An impeller in the pool robot needs a close ring round it, and the parts above need something to stand on. Heights count from the tops of the motor cover's bosses, and radii from the pump's axis.

- **Below:** four bosses at radius 44 mm, at 45° to the robot's axes, for 3.5 mm screws. A deck lies level with them, with a 73.6 mm opening.
- **Impeller:** 68 mm across; blades from 12 to 20.4 mm high.
- **Above:** a turning outlet tube, 70.6 mm inside and 75.6 mm outside, begins at 26.3 mm; its gear reaches a radius of 47 mm. A manifold's feet lie at 35 mm, with 3.5 mm screws at radius 54 mm, in line with the bosses.
- **Servo shaft:** 8 mm, at radius 75 mm to the left. It leaves a seal tower 29 mm across that ends at 1.5 mm, and carries a gear whose hub begins at 21 mm. The gear pushes it sideways with up to 30 N.

The pump moves 17 m³/h. 30,000 a year.

Water that slips back past the blade tips is lost, so the bore is 70 mm at the top and the tips clear it by about 1.1 mm. Its lower edge flares to 73.6 mm to match the deck's opening and lead the water in. The ring ends 0.2 mm below the turning tube.

Glass-filled polypropylene is stiff enough to hold the gap and doesn't mind pool water. The piece is moulded and parts at its feet.

Four feet, 3.5 mm thick, are screwed to the cover and clamp the deck at the same time. Each carries a post to 35 mm for the manifold. The post stands at radius 54 mm, so a screwdriver still reaches the foot's screw at 44 mm.

On the left an arm covers the seal tower with a cup and guides the servo shaft in an 8.2 mm eye, 17 mm long. The eye ends 2 mm below the gear's hub and takes the side push close to the teeth, away from the seals. An upright rib ties it to the ring.

The model, in CadQuery:

```python
"""Pump duct. The tops of the cover's bosses, height 0 in the brief, lie at z = 160 here; the robot's left is +x."""

import math
import cadquery as cq

WALL = 3
DRAFT = 0.6
MEDIUM = 3.5
MODULE = 2
BOX_TOP = 143
COVER_T = 4
COVER_TOP = BOX_TOP + COVER_T
SHAFT_D = 8
SPINDLE_SQUARE = 8
SEAL_D, SEAL_W = 22, 7
TOWER_D, TOWER_H = SEAL_D + 7, 2 * SEAL_W + 0.5  # round a pair of seals
BORE = 70
DUCT_Z = 160
TUBE_Z = 186.3
DUCT_ARMS, DUCT_LEG_R, DUCT_POST_R = (45, 135, 225, 315), 44, 54
DIVERTER_TEETH = 45
SERVO_TEETH = 30
SERVO_X = MODULE * (DIVERTER_TEETH + SERVO_TEETH) / 2
SPINDLE_TOP = TUBE_Z + 2.2
MANIFOLD_Z = 195


def tan(degrees):
    return math.tan(math.radians(degrees))


def level(z, x=0):
    """A workplane at a height: sketches in x, y."""
    return cq.Workplane("XY", origin=(x, 0, z))


def peg(at, way, d, length, draft):
    """A round pin or hole from a point along a direction; it narrows by the draft."""
    return cq.Workplane(obj=cq.Solid.makeCone(d / 2, d / 2 - length * tan(draft), length, cq.Vector(*at), cq.Vector(*way)))


def boss(at, way, screw, length):
    """A cored screw boss from its tip toward the wall that it stands on."""
    pilot = peg(at, way, round(0.82 * screw, 1), length, DRAFT)
    return peg(at, way, 2 * screw + 0.6, length, -DRAFT).cut(pilot)


def make_pump_duct():
    """The ring round the impeller, on the pump's axis. Its posts carry the manifold, and its eye sits over the servo's seals and guides its shaft."""
    top, eye, cup = TUBE_Z - 0.2, SPINDLE_TOP - SPINDLE_SQUARE - 1.5, COVER_TOP + TOWER_H + 0.5
    up, down = (0, 0, 1), (0, 0, -1)
    servo = (SERVO_X, 0, DUCT_Z)

    duct = peg((0, 0, DUCT_Z), up, BORE + 6.6, top - DUCT_Z, DRAFT)

    foot = cq.Sketch().rect(26, 11).vertices().fillet(5)
    arm = (
        level(DUCT_Z, 46.5)
        .placeSketch(foot)
        .extrude(3.5, taper=DRAFT)
        .union(boss((DUCT_POST_R, 0, MANIFOLD_Z), down, MEDIUM, MANIFOLD_Z - DUCT_Z - 3))
        .cut(level(DUCT_Z, DUCT_LEG_R).circle((MEDIUM + 0.4) / 2).extrude(4))
    )
    for a in DUCT_ARMS:
        duct = duct.union(arm.rotate((0, 0, 0), (0, 0, 1), a))

    duct = (
        duct.union(level(DUCT_Z, 48).rect(30, 12).extrude(3.5, taper=DRAFT))
        .union(level(DUCT_Z, 54).rect(36, 2.4).extrude(16, taper=DRAFT))
        .union(peg(servo, up, SHAFT_D + 6.6, eye - DUCT_Z, DRAFT))
        .union(peg(servo, up, TOWER_D + 6, cup + WALL - DUCT_Z, DRAFT))
    )

    bore = (
        cq.Workplane("XZ")
        .polyline([(0, DUCT_Z), (BORE / 2 + 1.8, DUCT_Z), (BORE / 2 + 0.3, DUCT_Z + 3), (BORE / 2, top), (0, top)])
        .close()
        .revolve(360, (0, 0, 0), (0, 1, 0))
    )
    return (
        duct.cut(bore)
        .cut(peg((SERVO_X, 0, eye), down, SHAFT_D + 0.2, eye - DUCT_Z, -DRAFT))
        .cut(peg(servo, up, TOWER_D + 0.3, cup - DUCT_Z, 5))
    )


result = make_pump_duct()
```
